In a four-wheeled spraying robot, this part joins the lower frame, the rear axle and the deck. Datum: vehicle centre, x right when seen from the front, y rearward, in mm.
- Below: 20 mm square posts with M5 end threads at (±104, -358), (±159, -205), (±159, 95), (±209, 154).
- Above: 16 mm posts, M6, at (±199, -303), (±212, 285).
- Below: axle hangers, M6, at (±25, 274.5), (±25, 365.5); rubber buffers, M6, at (±205, 320).
- On top: motor driver, M4 screws at (±117, -215); cable clip, M4 screw at (-5, 134).
- Above: power box, 330 × 120 mm about (0, 300), its underside 9 mm over the plate; the hangers' screw heads take 6 mm of that.
- A 56.4 mm square servo stands up into it at (0, -217).
- Cable grommets for 20 mm holes at (194, 190), (106, 160), (±20, 182), (0, -122).
- Rear tyres come in to x = ±240. Front tyres swing 37° about (±192, -310), inner faces 56 mm from that axis.
- The hangers push up with 350 N, three times that in knocks.
- Outdoors; 10 a year.

Everything here is a hole pattern in one plane, so I laser-cut it from 8 mm 6061-T6 plate and then drill the threads' cores, tap and countersink; ten a year pay for no tool.

The hangers load the plate midway between the rear deck posts, 424 mm apart. At the hanger screws the moment is 175 N × 187 mm = 32.7 N·m. About 175 mm of plate carries it behind the grommets, which gives 18 MPa, or 53 MPa in a knock. That is safe for this alloy.

Stiffness sets the thickness. With the posts taken as hinges and the hangers as stiff, a knock lifts the middle by 525 N × (187 mm)³ / (3 × 69,000 MPa × 7,467 mm⁴) = 2.2 mm, which leaves 0.8 mm between the hangers' screw heads and the power box. A 5 mm plate would save 1.9 kg, but it would lift 9.1 mm, and the heads strike after 3 mm.

The screws are M6 × 20 at the hangers and deck posts, M5 × 20 at the frame posts and M6 × 16 at the buffers; the grommets are for an 8 mm panel. The underside stays on the frame posts, so I ask the deck's designer to set the deck, with all it carries, 3 mm higher than over a 5 mm plate. The power box then keeps its 9 mm.

The outline follows the wheels. It is 455 mm wide at the rear, 12 mm clear of each tyre, and 344 mm at the waist. At the front it widens only round the deck posts, inside the arc of the steered tyres.

A 62 mm square window clears the servo. The middle has a 260 × 200 mm window, which saves 1.1 kg. The frame posts' screws are countersunk, and two spare M5 threads sit in the nose.

The model, in build123d:

```python
"""Middle plate."""

import math
from build123d import *

REAR_Y = 320
PLATE = 8  # stiff enough to keep the hangers' screw heads off the power box
PROFILE = 20
WAIST, FLARE_Y, FLARE_ANGLE, FLARE_L = 172, 112, 35, 68
FLARE = (math.cos(math.radians(FLARE_ANGLE)), math.sin(math.radians(FLARE_ANGLE)))
FLARE_END = (WAIST + FLARE_L * FLARE[0], FLARE_Y + FLARE_L * FLARE[1])
NOSE = [(170, -370), (222, -335), (222, -290), (WAIST, -225)]
TAIL = [(FLARE_END[0], 335), (190, 380)]
PANEL_T = 3
PANEL_POST_Y = (-205, 95)
FLARE_POST_AT = 54
FLARE_POST = (WAIST + FLARE_POST_AT * FLARE[0] - (PANEL_T + PROFILE / 2) * FLARE[1], FLARE_Y + FLARE_POST_AT * FLARE[1] + (PANEL_T + PROFILE / 2) * FLARE[0])


def both(*points):
    """The points and their mirror images across the centre line."""
    return [(side * x, *rest) for x, *rest in points for side in (1, -1)]


def square(across, along, x=0, y=0):
    return [(x + i * across / 2, y + j * along / 2) for i in (-1, 1) for j in (-1, 1)]


def level(points, z):
    return [(x, y, z) for x, y in points]


SQUARE_POSTS = both((104, -358), *[(WAIST - PANEL_T - PROFILE / 2, y) for y in PANEL_POST_Y])
FRAME_POSTS = SQUARE_POSTS + both(FLARE_POST)
DECK_POSTS = both((199, -303), (212, 285))
NOSE_BOLTS = both((33, -355))  # two spare fixing points
WHEEL_DRIVER, WHEEL_DRIVER_AT = (220, 110, 40), (0, -215)
SMALL_CLIP = (8, 10, 1.2, 4.4, 12, 17)
LOWER_CLIP = (-5, 122)  # grips the turret's cable below its twist
EAR = 14
GROMMET_HOLE, PLUS_WAY, MINUS_WAY, WHEEL_WAY, SERVO_WAY = 20, (194, 190), (106, 160), (20, 182), (0, -122)  # where cables rise through the middle plate
MID_GROMMETS = [PLUS_WAY, MINUS_WAY, *both(WHEEL_WAY), SERVO_WAY]
MID_WINDOW = (260, 200)
MOTOR_WINDOW = 62


def ears(size, at):
    return [(at[0] + side * (size[0] + EAR) / 2, at[1]) for side in (-1, 1)]


SLIDER_Y = -252
MODULE = 2
PINION_TEETH = 20
PINION_R = MODULE * PINION_TEETH / 2
RACK_H = 17
SERVO_Y = SLIDER_Y + RACK_H - MODULE + PINION_R
REAR_CARRIER_W = 64
CHEEK_T = 6
HANGER_T = 12
SWING_PLAY = 0.5
HANGER_DY = REAR_CARRIER_W / 2 + CHEEK_T + 1 + SWING_PLAY + HANGER_T / 2
HANGER_SCREW_X = 25
HANGER_SCREWS = square(2 * HANGER_SCREW_X, 2 * HANGER_DY, 0, REAR_Y)
BUFFERS = both((205, REAR_Y))
UP = (0, 0, 1)
DOWN = (0, 0, -1)
LOW = (Align.CENTER, Align.CENTER, Align.MIN)
CLEAR = {3: 3.4, 4: 4.5, 5: 5.5, 6: 6.6}
SUNK_HEAD = 2.24  # ISO 10642
HOLE_TABLE = []  # kind, diameter, mouth, way and depth of each hole, in the order drawn


def at(origin, z_dir=UP, x_dir=None):
    return Plane(origin=origin, z_dir=z_dir, x_dir=x_dir).location


def rod(d, length, starts=((0, 0, 0),), way=UP, mode=Mode.ADD):
    with Locations(*[at(p, way) for p in starts]):
        Cylinder(d / 2, length, align=LOW, mode=mode)


def prism(points, length, plane=Plane.XY, radius=0, mode=Mode.ADD):
    with BuildSketch(plane) as section:
        Polygon(*points, align=None)
        if radius:
            fillet(section.vertices(), radius)
    extrude(section.sketch, length, dir=plane.z_dir, mode=mode)


def symmetric(half):
    return half + [(-x, y) for x, y in reversed(half)]


def rectangle(x, y):
    return [(x[0], y[0]), (x[1], y[0]), (x[1], y[1]), (x[0], y[1])]


def about(size):
    return (-size / 2, size / 2)


def hole(d, mouths, depth, way=DOWN, kind="plain"):
    HOLE_TABLE.extend((kind, d, tuple(p), way, depth) for p in mouths)
    rod(d, depth, mouths, way, Mode.SUBTRACT)


def cone(d, depth, mouths, way):
    with Locations(*[at(p, way) for p in mouths]):
        Cone(d / 2, d / 2 - depth, depth, align=LOW, mode=Mode.SUBTRACT)


def tapped(thread, mouths, depth, way=DOWN):
    hole(thread, mouths, depth, way, "tapped")


def countersunk(thread, mouths, depth, way=DOWN):
    hole(CLEAR[thread], mouths, depth, way, "countersunk")
    cone(SUNK_HEAD * thread, (SUNK_HEAD * thread - CLEAR[thread]) / 2, mouths, way)


def motor_window(x, y):
    prism(rectangle(about(MOTOR_WINDOW), about(MOTOR_WINDOW)), PLATE, Plane((x, y, 0)), 5, Mode.SUBTRACT)


with BuildPart() as plate:
    prism(symmetric(NOSE + [(WAIST, FLARE_Y), FLARE_END] + TAIL), PLATE, radius=6)
    countersunk(5, level(FRAME_POSTS, PLATE), PLATE)
    hole(CLEAR[6], level(DECK_POSTS + HANGER_SCREWS + BUFFERS, PLATE), PLATE)
    tapped(5, level(NOSE_BOLTS, PLATE), PLATE)
    tapped(4, level(ears(WHEEL_DRIVER, WHEEL_DRIVER_AT) + [(LOWER_CLIP[0], LOWER_CLIP[1] + SMALL_CLIP[4])], PLATE), PLATE)
    hole(GROMMET_HOLE, level(MID_GROMMETS, PLATE), PLATE)
    prism(rectangle(*map(about, MID_WINDOW)), PLATE, radius=20, mode=Mode.SUBTRACT)
    motor_window(0, SERVO_Y)

result = plate.part
```
